- One of two outer plates of a finger link with 40 mm between its pivots. It ties the link's core to both joints. Twelve a year.
- Datum: near pivot at x = 0; heights are from the finger's mid-plane.
- Core: 14 mm wide, its face at height 4. Two steel posts at x = 10 and 30, 4 mm across with a 2.2 mm bore, stand 1 mm proud of it.
- Near pivot: a pulley's hexagon, 9 mm across flats, at heights 4 to 5.5, must turn with this link. The previous link covers it from height 5.7 outward.
- Far pivot, x = 40: carries a bush 11 mm across and 1.5 mm long, inner face at height 5.7, with a 0.3 mm chamfer round its outer end. The next link's end, radius 7, swings 90° toward the grip beneath it, at heights 4 to 5.5.
- A neighbouring finger limits the height to 10.
- Load: 600 N on the bush in a single static test, if the fingers share it evenly.

The plate has to lie under one neighbour and over the next, so it steps outward along its length. A 2 mm plate covers the core and thins to 1.5 mm at the near pivot, where a 9.3 mm hexagonal hole takes the pulley. The next link's room cuts it back to x = 32.7, and only its corner away from the grip reaches 35.5. From 13.5 mm before the far pivot, a cheek carries on outward, and covers the next link at heights 5.7 to 8.

The bush sits in a blind seat, with 0.8 mm of floor to close it off, or 0.65 mm under two shallow ring grooves. Behind its chamfer the bush bears on 1.2 mm of its length, so the test load presses 600 / (11 × 1.2) = 45 MPa on the PLA, which is close to its limit, so the print is solid. An uneven share could crush the seat, so the test has to be loaded in steps.

The posts enter seats 1.15 mm deep, and M2 bolts pass through them. That leaves only 0.85 mm under each bolt, so they are tightened very lightly. A hexagonal pocket sinks the nut or head into the cheek at x = 30.

It prints on its inner face, with support under the cheek, which hangs 1.7 mm above the bed, and with 0.3 mm added where it is milled. The cheek's inside and the bush's seat are then milled, as both set the joint's fit.

The part in OpenSCAD (millimetres):

```openscad
// Link side right: the left plate mirrored, so the brief's heights run toward -z. The grip lies toward +y.

$fn = 96;

SLIP = 0.15;                        // on each side of what goes into a printed socket
M2_CLEAR = 2.2;
M2_NUT_AF = 4.1;
LEAD_IN = 0.4;
PITCH = 40;
LINK_R = 7;
CORE_Z = 4;                         // half widths of core, side plates and cheeks
SIDE_Z = 6;
CHEEK_Z = 8;
CHEEK_R = 13.5;
END_PLAY = 0.2;
SWEEP_R = 7.3;
PLATE_SHORT = 4.5;                  // a side plate ends short of the next pivot
KNUCKLE_Z = 5.5;                    // a side plate is thinner where a cheek lies over it
PIVOT_RINGS = [5, 8.4];             // round each pivot, on the outside
RING_W = 0.5;
RING_DEPTH = 0.15;
BUSH_D = 11;
BUSH_LENGTH = 1.5;
BUSH_Z = KNUCKLE_Z + END_PLAY;
KEY_AF = 9;                         // hexagons fix each pulley in its link
ANCHOR_LENGTH = 10;
ANCHOR_HOLE = 4.15;
LINK_SCREWS = [[10, 0], [PITCH - 10, 0]];
POST_SEAT_Z = ANCHOR_LENGTH / 2 + SLIP;
eps = 0.01;

// Extrudes a profile from one height to another.
module slab(z0, z1) {
    translate([0, 0, z0]) linear_extrude(z1 - z0) children();
}

module hexagon(af) {
    circle(r = af / 2 / cos(30), $fn = 6);
}

// What the neighbouring link sweeps at the joint at x, between straight and fully closed.
module sweep_room(x) {
    translate([x, 0]) {
        circle(SWEEP_R);
        translate([-SWEEP_R, 0]) square(2 * SWEEP_R);
    }
}

module post_holes(points, z) {
    for (p = points)
        translate(p) slab(CORE_Z - eps, z) circle(d = ANCHOR_HOLE);
}

// A side plate's round end: it passes under the cheek, and is keyed on the pulley.
module knuckle() {
    slab(KNUCKLE_Z, SIDE_Z + eps) sweep_room(0);
    slab(CORE_Z - eps, KNUCKLE_Z + eps) hexagon(KEY_AF + 2 * SLIP);
}

// A plate with a round end, its long outer edges chamfered.
module side_plate(length) {
    slab(CORE_Z, SIDE_Z) circle(LINK_R);
    rotate([90, 0, 90]) linear_extrude(length) polygon([
        [-LINK_R, CORE_Z],
        [LINK_R, CORE_Z],
        [LINK_R, SIDE_Z - LEAD_IN],
        [LINK_R - LEAD_IN, SIDE_Z],
        [-LINK_R + LEAD_IN, SIDE_Z],
        [-LINK_R, SIDE_Z - LEAD_IN]
    ]);
}

module cheek_profile() {
    translate([PITCH, 0]) {
        intersection() {
            circle(CHEEK_R);
            translate([-CHEEK_R, -LINK_R]) square([CHEEK_R, 2 * LINK_R]);
        }
        circle(LINK_R);
    }
}

module cheek() {
    hull() {
        slab(KNUCKLE_Z, CHEEK_Z - LEAD_IN) cheek_profile();
        slab(KNUCKLE_Z, CHEEK_Z) offset(delta = -LEAD_IN) cheek_profile();
    }
}

module rings(x, diameters) {
    for (d = diameters)
        translate([x, 0]) slab(CHEEK_Z - RING_DEPTH, CHEEK_Z + eps)
            difference() {
                circle(d = d + RING_W);
                circle(d = d - RING_W);
            }
}

// Room for the next link's knuckle under the cheek, and the blind seat of the bush.
module clevis() {
    slab(CORE_Z - eps, BUSH_Z) {
        sweep_room(PITCH);
        translate([PITCH - PLATE_SHORT, -SWEEP_R])
            square([PLATE_SHORT + SWEEP_R, 2 * SWEEP_R]);
    }
    translate([PITCH, 0]) slab(BUSH_Z - eps, BUSH_Z + BUSH_LENGTH) circle(d = BUSH_D);
    rings(PITCH, PIVOT_RINGS);
}

module bolt_holes(points) {
    for (p = points)
        translate(p) slab(CORE_Z - eps, CHEEK_Z + eps) circle(d = M2_CLEAR);
}

module link_side_left() {
    difference() {
        union() {
            difference() {
                side_plate(PITCH - PLATE_SHORT);
                knuckle();
            }
            cheek();
        }
        clevis();
        post_holes(LINK_SCREWS, POST_SEAT_Z);
        bolt_holes(LINK_SCREWS);
        // takes the bolt's head, or keeps its nut from turning
        translate(LINK_SCREWS[1]) slab(SIDE_Z, CHEEK_Z + eps) rotate(30) hexagon(M2_NUT_AF);
    }
}

mirror([0, 0, 1]) link_side_left();
```
